A hot-water urn has a level glass on its front, 10 mm across and 102 mm long, and we need the guard round it. Heights are from the glass's lower end. The base below has an M14 × 1 internal thread from -0.1 to 7.4 mm. The cap above has the same thread from 95.4 to 101.4 mm, and must be free to screw down another half millimetre to clamp the glass. The water normally stands between 54 and 71 mm and has to be read from the front, whichever way the threads happen to start. A hand may push the cap's top sideways with 50 N, 100 mm above the base's mouth. It is splashed and wiped, but holds no water. One per urn, 1,500 a year.

The guard joins base and cap, so it is a tube threaded M14 × 1 at both ends. Aluminium 6061-T6 is light, easy to mill and, once anodised, stands wiping.

The bore is 11 mm, which leaves 0.5 mm round the glass. The length is 100 mm, which leaves 1 mm between the tube and the cap's shoulder. A slot 6.35 mm wide and 77 mm long opens one side only. It shows the whole working range and stops short of both threads.

To face the slot forward, the tube is turned up to half a turn either way, which moves it only 0.5 mm and still leaves the cap its half millimetre. Thread lock sets it. A 50 N push gives 5,000 / 92 = 54 MPa at the lower thread's root.

The part in CadQuery (millimetres):

```python
"""Short shield. Z = 0 is the tube's lower end, nominally 0.4 mm above the glass's lower end."""

import cadquery as cq

GAUGE_THREAD = (14, 1)
GLASS_SHORT = 102
SLOT_W = 6.35
SLOT_ENDS = (17, 12)
CAP_TAKE_UP = 1

glass = GLASS_SHORT

r, length = GAUGE_THREAD[0] / 2, glass - 1 - CAP_TAKE_UP
low, high = SLOT_ENDS[0], length - SLOT_ENDS[1]

part = (
    cq.Workplane("XZ")
    .polyline([(5.5, 0), (r - 0.6, 0), (r, 0.6), (r, length - 0.6), (r - 0.6, length), (5.5, length)])
    .close()
    .revolve(360, (0, 0, 0), (0, 1, 0))
)
slot = (
    cq.Workplane("XZ")
    .center(0, (low + high) / 2)
    .slot2D(high - low + SLOT_W, SLOT_W, 90)
    .extrude(r)
)

result = part.cut(slot)
```
